When a 750 g quadcopter lands nose first, its 3 mm base plate should not be what strikes the ground. This part protects the plate's front edge from below, at 300 a year. The edge reaches about 88 mm ahead of the frame's centre, and two M3 screws, whose heads are 1.65 mm high, come up through both parts at 73 mm ahead and 16.3 mm either side of the centre line. With the aircraft standing level, the ground is 6.65 mm below the plate's underside, and nothing here may touch it.

A wearing edge under the plate is enough, so the lip is a curved band routed from 3 mm phenolic laminate. It is cheap to replace after two screws are drawn.

Its front follows the base plate's outline but stands 1.2 mm further forward. Being both lower and further ahead, it meets the ground before the plate does. The band runs back on each side to the screws, where 3.2 mm holes clear the M3 threads, and the middle is left open behind it to save mass.

Lip and screw heads together reach 3 + 1.65 = 4.65 mm below the plate, which leaves 2 mm to the ground when the aircraft stands level. The upper edge has a 0.4 mm chamfer.

CAD program (CadQuery, mm):

```python
"""Nose lip.

The nose points to -x from the frame's centre; z = 0 is the lip's lower face, 3 mm below the base plate's underside.
"""

import cadquery as cq

LIP_T = 3.0
EDGE = 0.4  # chamfer round the upper face
M3_HOLE = 3.2
NOSE_POST = (-73.0, 16.3)
BASE_NOSE = [(-86.5, 0, 8), (-85.3, 6.5, 2), (-88.5, 10, 1.2), (-87.5, 13, 3), (-81, 19, 10), (-71.7, 20, 3)]
LIP_PROUD = 1.2  # the lip meets the ground before the base plate does
NOSE_LIP_HALF = [*[(x - LIP_PROUD, y, r) for x, y, r in BASE_NOSE[:-1]], BASE_NOSE[-1],
                 (-67.7, 15.5, 1.5), (-70, 12, 1.5), (-75, 11.5, 3), (-83, 6, 3), (-83.5, 0, 0)]  # inner edge


def both(point):
    """A point of the right-hand side and its twin on the left."""
    return [(point[0], side * point[1]) for side in (1, -1)]


def whole(half):
    """The corners of an outline that is symmetric about the x axis."""
    corners = half + [(x, -y, r) for x, y, r in reversed(half) if y]
    return [(x, y, r) for x, y, r in corners if y or r]


def blank(corners, thickness):
    """A plate whose outline runs through the corners (x, y, radius)."""
    body = cq.Workplane("XY").polyline([corner[:2] for corner in corners]).close().extrude(thickness)
    for x, y, r in corners:
        body = body.edges(cq.selectors.NearestToPointSelector((x, y, thickness / 2))).fillet(r)
    return body


result = (
    blank(whole(NOSE_LIP_HALF), LIP_T)
    .faces(">Z").edges().chamfer(EDGE)
    .faces(">Z").workplane(origin=(0, 0, 0))
    .pushPoints(both(NOSE_POST)).hole(M3_HOLE)
)
```
